Inside an underwater vehicle, sealed cylinders are held in the frame and must come out from above for service. This part is the upper half of each holder. All sizes in mm from the cylinder's axis.

- Cylinder: 201 outside. A rubber strip 3 thick and 9.5 wide lies between, to be squeezed by 20 to 28%.
- The lower half meets it on the plane z 0 and has tapped M5 holes, 12 deep, at y ±109. Tools reach in only from above.
- On top it carries two 12.7 square bars, undersides at z 107.6, centred at y ±28.7. Each is held by an M5 screw through the bar, from above.
- Room: out to y 122 at each side, 11 along the axis.
- Load: about 40 N from the cylinder if the vehicle is turned over.
- Flooded with sea water. The frame has a zinc anode, and the screws bond each part to it.
- 80 a year.

Forty newtons would bend almost nothing here, so screws and fits set the sizes. I cut the half ring from 9.53 mm 6061 plate by laser, drill it on edge and anodise it, with the threads and the seats under the screw heads left bare, so that the screws bond it to the anode. That thickness backs the full width of the rubber and leaves about 2 mm beside each M5 hole.

The bore radius is 102.8 mm. With the halves closed face to face, the rubber has 2.3 mm left, a squeeze of 23% that doesn't depend on how hard the screws are pulled.

The ears rise to z 40 and hold 5.5 mm holes from top to bottom, so long screws go straight down into the lower half. They end at y 114.5.

The crown is cut flat at z 107.6 to seat both bars. It is only 4.8 mm thick in the middle, but 8.9 mm at y ±28.7, where the threads need it.

The part in build123d (millimetres):

```python
"""Upper ring frame. Here x is the brief's y and y is its z, both from the cylinder's axis; z runs along the cylinder from one face of the plate. So STARBOARD points up and PORT down."""

from collections import namedtuple
from build123d import *

INCH = 25.4
WING_Z = -34
RAIL, RAIL_Y = INCH / 2, 28.7
BEAM_HEIGHT = 1.125 * INCH
CASE_NOSE = 45
RAIL_Z = CASE_NOSE - WING_Z + BEAM_HEIGHT  # undersides of the two bars, here called rails; the terms are measures of other parts, beyond the cylinder's end
RING_T = 9.53
RING_R = 111.5
RING_EAR = 40
RING_SCREW_Y = 109
LINER_FITTED = 2.3
TUBE_D = 201
PITCH = {2: 0.4, 2.5: 0.45, 3: 0.5, 4: 0.7, 5: 0.8, 6: 1, 8: 1.25, 10: 1.5}
STARBOARD = (0, 1, 0)
PORT = (0, -1, 0)
SIDES = (-1, 1)
CUT = Mode.SUBTRACT
Drilling = namedtuple("Drilling", "at way d depth kind sink", defaults=("drill", 0))  # kind: drill, flat, ream, tap (blind) or thread (through)


def peg(at, way, d, length):
    return Solid.make_cylinder(d / 2, length, Plane(at, z_dir=way))


def drill(holes):
    tools = []
    for h in holes:
        tool = peg(h.at, h.way, h.d, h.depth)
        if h.kind == "tap":
            tool = tool.fuse(peg(h.at, h.way, h.d - PITCH[h.d], h.depth + 2 * PITCH[h.d]))
        if h.sink:
            tool = tool.fuse(Solid.make_cone(h.sink / 2, h.d / 4, (h.sink - h.d / 2) / 2, Plane(h.at, z_dir=h.way)))
        tools.append(tool)
    add(tools, mode=CUT)


RAIL_SEAT = 2 * RAIL_Y + RAIL + 2


def ring_holes(upper):
    ears = [Drilling((s * RING_SCREW_Y, 0, RING_T / 2), STARBOARD, *((5.5, RING_EAR) if upper else (5, 12, "tap"))) for s in SIDES]
    return ears + [Drilling((s * RAIL_Y, RAIL_Z, RING_T / 2), PORT, 5, 12, "thread") for s in SIDES]


upper = True

with BuildPart() as ring:
    with BuildSketch():
        Circle(RING_R)
        Rectangle(RAIL_SEAT, 2 * RAIL_Z)
        Rectangle(2 * RING_SCREW_Y + 11, 2 * RING_EAR)
        Circle(TUBE_D / 2 + LINER_FITTED, mode=CUT)
        Rectangle(300, RAIL_Z, align=(Align.CENTER, Align.MIN), mode=Mode.INTERSECT)
    extrude(amount=RING_T)
    drill(ring_holes(upper))

result = ring.part
```
